- Purpose: joins a 41 mm drone motor to its plastic mount.
- Origin at the motor's axis, x outward along the arm.
- Motor: foot 36 mm across, with M3 holes at (±12.5, 0) and (0, ±9.5). Its 4 mm shaft ends level with the foot and must not rub.
- Mount: M3 screws at (24, ±18), on 7 mm pads, and at (-36, ±19), on 9.5 mm lugs. The lugs belong to a tube clamp, which this part should press shut.
- The clamp's nose stands up between the lugs: 9 mm to each side at x = -31, widening to 15 at x = -38.
- In front, the mount's own nose stands up from x = 30, 22.6 mm to each side.
- Three 1.8 mm phase leads go down at x = -23, y = ±9.
- Pull: 50 N upward at worst.
- The maker has no composite work. 8,000 a year.

Everything here lies in one plane, so the part is a flat plate, drilled and routed from 7075-T6 sheet in one set-up and anodised.

Take 50 N in the middle of the 60 mm between front and rear screws: 50 x 60 / 4 = 750 N mm. Across the motor's axis the plate is about 49 mm wide, and 33 remain beside the holes. At 2 mm thick that gives 34 MPa, far below the alloy's strength, and the plate is stiff enough to press on both lugs.

The rear edge is forked. Its two arms reach back to x = -40 over the lugs, and the notch between them clears the clamp's nose. The plate narrows slightly toward its front edge, which ends at x = 29.6, 0.4 mm short of the mount's nose.

A 9 mm hole clears the shaft. Two slots of 11 x 5.4 mm pass the phase leads, one on each side, so they drop straight down beside the motor. A lead that shakes against a sharp edge can wear through to the metal, so the slots' edges are chamfered by 0.3 mm on both faces before anodising. A double-angle cutter reaches the lower edges through the slots, in the same set-up. All eight screw holes are 3.4 mm.

The model, in build123d:

```python
"""Motor plate."""

from build123d import *

CLEAR_M3 = 3.4
MID_EAR = (-36, 19)
FRONT_EAR = (24, 18)
MOTOR_PLATE_T = 2
MOTOR_PLATE = [(-30.3, 9.3, 2.5), (-40, 17.6, 1.5), (-40, 22.8, 3.5), (-20, 24.6, 20), (12, 24.6, 20), (29.6, 22.4, 3)]
MOTOR_SCREWS = [(-12.5, 0), (12.5, 0), (0, -9.5), (0, 9.5)]  # the 19 x 25 pattern of 41 mm motors
SHAFT_RELIEF = 9
LEAD_SLOT_X, LEAD_SLOT_Y, LEAD_SLOT_L, LEAD_SLOT_W = -23, 9, 11, 5.4
LEAD_SLOT_CHAMFER = 0.3  # on both faces: a sharp edge would chafe the leads


def outline(corners):
    """A face through (u, v, radius) corners."""
    turn = sum(a[0] * b[1] - b[0] * a[1] for a, b in zip(corners, corners[1:] + corners[:1]))
    with BuildSketch() as face:
        Polygon(*[c[:2] for c in (corners if turn > 0 else corners[::-1])], align=None)
        for u, v, radius in corners:
            if radius:
                fillet(face.vertices().sort_by_distance((u, v, 0))[0], radius)
    return face.sketch


def both(half):
    """Half an outline, closed by its mirror image in the u axis."""
    return half + [(u, -v, radius) for u, v, radius in reversed(half)]


def pair(place):
    return [(place[0], -place[1]), place]


PLATE_SCREWS = pair(MID_EAR) + pair(FRONT_EAR)

with BuildPart() as plate:
    with BuildSketch():
        add(outline(both(MOTOR_PLATE)))
        Circle(SHAFT_RELIEF / 2, mode=Mode.SUBTRACT)
        with Locations(*MOTOR_SCREWS, *PLATE_SCREWS):
            Circle(CLEAR_M3 / 2, mode=Mode.SUBTRACT)
        with Locations(*pair((LEAD_SLOT_X, LEAD_SLOT_Y))):
            SlotOverall(LEAD_SLOT_L, LEAD_SLOT_W, mode=Mode.SUBTRACT)
    extrude(amount=MOTOR_PLATE_T)
    slots = [wire for face in plate.faces().filter_by(Axis.Z) for wire in face.inner_wires() if len(wire.edges()) > 1]  # a round hole has one edge
    chamfer([edge for wire in slots for edge in wire.edges()], LEAD_SLOT_CHAMFER)

result = plate.part
```
